- Large wheel of the first stage in a car's drive unit. It slows the motor by 3.26:1 and turns at up to 5,520 rpm, both ways.
- Datum: gear-case joint z = 0; mm.
- Motor pinion: 23 teeth, module 1.75, 27° left-hand, z -40 to -4, centres 96.24.
- Countershaft: external involute spline, 40 teeth, module 1, 25°, z -36.5 to -17.5. A 49 mm collar faces the wheel at z = -7.
- Taper bearing, bore 35: its inner ring clamps the wheel from z = -37.
- Peak load: 1,240 N m, with 16.8 kN along the pitch circle and 8.6 kN of thrust.
- Room: a casting at z = -40 on one side, the output wheel at z = -2 on the other.
- Splash oil near 100 °C. Low cost counts for more than low noise.
- 150,000 a year.

The ratio sets 75 teeth, right-handed, and a tip circle of 150.8 mm. The face is 30 mm wide, which leaves 3 mm to the casting and 5 mm to the output wheel.

I forge the wheel in 20MnCr5 with its web, then turn, broach and hob it. Case-hardening gives hard flanks on a tough core. A splined mandrel holds the bore true in the furnace, since, to save cost, the flanks are not ground afterwards. Each tooth is cut 0.08 mm thin for backlash.

**Web.** Recesses on both sides leave a 12 mm web in the middle and save about 1.2 kg. The rim keeps at least 8 mm under the tooth roots, over four modules, and the sloping sides let the forging leave its die.

**Hub.** It keeps the full 30 mm, so that bearing and collar clamp it between ground faces; this steadies the wheel against the tilting thrust. The spline fits tightly. With all 40 teeth bearing, their flanks see 62,000 N/(40 x 1.9 x 19 mm²) = 43 MPa.

The part in build123d (millimetres):

```python
"""Counter wheel, drawn about its own middle: z = 0 here lies at z = -22 from the gear-case joint."""

import math
from functools import cache
from build123d import *

def polar(radius, angle, about=(0, 0)):
    return about[0] + radius * math.cos(math.radians(angle)), about[1] + radius * math.sin(math.radians(angle))


AXIS = (0, 0)
FIRST_MODULE = 1.75
FIRST_HELIX = 27
COUNTER_WHEEL_TEETH = 75
FIRST_MESH_Z, FIRST_FACE = -22, 30
BACKLASH = 0.08  # off each gear of a pair; the flanks stay as hobbed and hardened
COUNTER_WHEEL = (FIRST_MODULE, COUNTER_WHEEL_TEETH, FIRST_HELIX, 0, FIRST_FACE, 0)
COUNTER_SPLINE, SPLINE_PRESSURE, SPLINE_FIT = (1, 40, 0, FIRST_MESH_Z - 5, 19, 0), 25, 0.04  # involute, tight on flanks and tips


def outline(corners):
    """A face through corners (x, y), or (x, y, radius) where they are rounded."""
    points, runs, edges = [Vector(c[0], c[1]) for c in corners], [], []
    for k, (corner, point) in enumerate(zip(corners, points)):
        radius = corner[2] if len(corner) > 2 else 0
        if not radius:
            runs.append([point])
            continue
        back, on = (points[k - 1] - point).normalized(), (points[(k + 1) % len(points)] - point).normalized()
        half = math.acos(back.dot(on)) / 2
        reach, rise = radius / math.tan(half), radius / math.sin(half) - radius
        runs.append([point + back * reach, point + (back + on).normalized() * rise, point + on * reach])
    for run, following in zip(runs, runs[1:] + runs[:1]):
        if len(run) == 3:
            edges.append(Edge.make_three_point_arc(*run))
        edges.append(Edge.make_line(run[-1], following[0]))
    return Face(Wire(edges))


def prism(face, foot, tip, draft=0, edge=0, true_at=None):
    """A face drawn from level foot to level tip. It narrows toward the tip by draft, where its edge may be rounded,
    and has the face's size at the tip, or at level true_at."""
    way = Vector(0, 0, math.copysign(1, tip - foot))
    solid = Solid.extrude(face.translate((0, 0, foot)), (0, 0, tip - foot))
    if draft:
        sides = solid.faces().filter_by(Plane.XY, reverse=True)
        solid = solid.draft(sides, Plane((0, 0, tip if true_at is None else true_at), z_dir=way), draft)
    if edge:
        solid = solid.fillet(edge, solid.faces().filter_by(Plane.XY).sort_by(Axis((0, 0, 0), way))[-1].edges())
    return solid


def listed(*items):
    return [one for item in items for one in (item if isinstance(item, list) else [item])]


def pocket(faces, mouth, floor, draft=0, edge=0, on=Plane.XY):
    """Pockets that have the faces' size at their mouth."""
    return [prism(face, mouth, floor, draft, edge, true_at=mouth).move(on.location) for face in listed(faces)]


def turned(profile, at=AXIS):
    """Corners (radius, z) or (radius, z, fillet), revolved about an axis along z."""
    section = Plane(origin=(*at, 0), x_dir=(1, 0, 0), z_dir=(0, -1, 0)) * outline(profile)
    return Solid.revolve(section, 360, Axis((*at, 0), (0, 0, 1)))


def join(*features):
    add(listed(*features))


def cut(*features):
    add(listed(*features), mode=Mode.SUBTRACT)


def toothed(teeth, flank, root_r=None):
    """The outline of a gear with a tooth on +x; flank lists (radius, half of the tooth's angle) from root to tip.
    The gaps are rounded down to root_r."""
    edges = []
    for k in range(teeth):
        middle = 360 * k / teeth
        rise, fall = ([Vector(*polar(r, middle + side * a)) for r, a in flank] for side in (-1, 1))
        following = polar(flank[0][0], middle + 360 / teeth - flank[0][1])
        edges += [Edge.make_spline(rise), Edge.make_three_point_arc(rise[-1], polar(flank[-1][0], middle), fall[-1]),
                  Edge.make_spline(fall[::-1]),
                  Edge.make_three_point_arc(fall[0], polar(root_r or flank[0][0], middle + 180 / teeth), following)]
    return Face(Wire(edges))


def pitch_radius(module, teeth, helix):
    return module * teeth / 2 / math.cos(math.radians(helix))


def tooth_step(gear, height):
    """The step of a shaft under a gear, at that many modules above the middle of its teeth."""
    module, teeth, helix, middle_z, width, shift = gear
    return 2 * (pitch_radius(module, teeth, helix) + (height + shift) * module), middle_z + width / 2, "teeth"


def involute(gear, foot, pressure_angle=20, backlash=BACKLASH):
    """A flank, from foot modules above the middle of the tooth to its tip."""
    module, teeth, helix, _, _, shift = gear
    pitch_r, slope = pitch_radius(module, teeth, helix), math.tan(math.radians(pressure_angle))
    pressure, flank = math.atan(slope / math.cos(math.radians(helix))), []
    at_base = (math.pi / 2 + 2 * shift * slope) / teeth - backlash / 2 / pitch_r + math.tan(pressure) - pressure
    for height in (foot, -0.7, -0.35, 0.1, 0.55, 1):
        radius = tooth_step(gear, height)[0] / 2
        roll = math.acos(min(1, pitch_r * math.cos(pressure) / radius))
        flank.append((radius, math.degrees(at_base - math.tan(roll) + roll)))
    return flank


def helical(gear):
    """Teeth with round roots, and one on +x at the middle of the width; a positive helix is right-handed."""
    module, teeth, helix, middle_z, width, _ = gear
    twist = math.degrees(width * math.tan(math.radians(helix)) / pitch_radius(module, teeth, helix))
    section = toothed(teeth, involute(gear, -1), tooth_step(gear, -1.25)[0] / 2)
    face = section.rotate(Axis.Z, -twist / 2).translate((0, 0, middle_z - width / 2))
    return Solid.extrude_linear_with_rotation(face, (0, 0, middle_z - width / 2), (0, 0, width), twist)


def spline_hole():
    flank = involute(COUNTER_SPLINE, -0.9, SPLINE_PRESSURE, SPLINE_FIT / 2)
    return toothed(COUNTER_SPLINE[1], [(radius - SPLINE_FIT / 2, half) for radius, half in flank])


def counter_wheel_recess(side):
    """As forged; it runs on through the stock on the wheel's face."""
    return [(32, side * 18), (35, side * 6, 4), (61, side * 6, 4), (64, side * 18)]


@cache
def make_counter_wheel():
    half = FIRST_FACE / 2
    with BuildPart() as wheel:
        join(helical(COUNTER_WHEEL))
        cut(
            [turned(counter_wheel_recess(side)) for side in (1, -1)],
            pocket(spline_hole(), half, -half),
        )
    return wheel.part


result = make_counter_wheel()
```
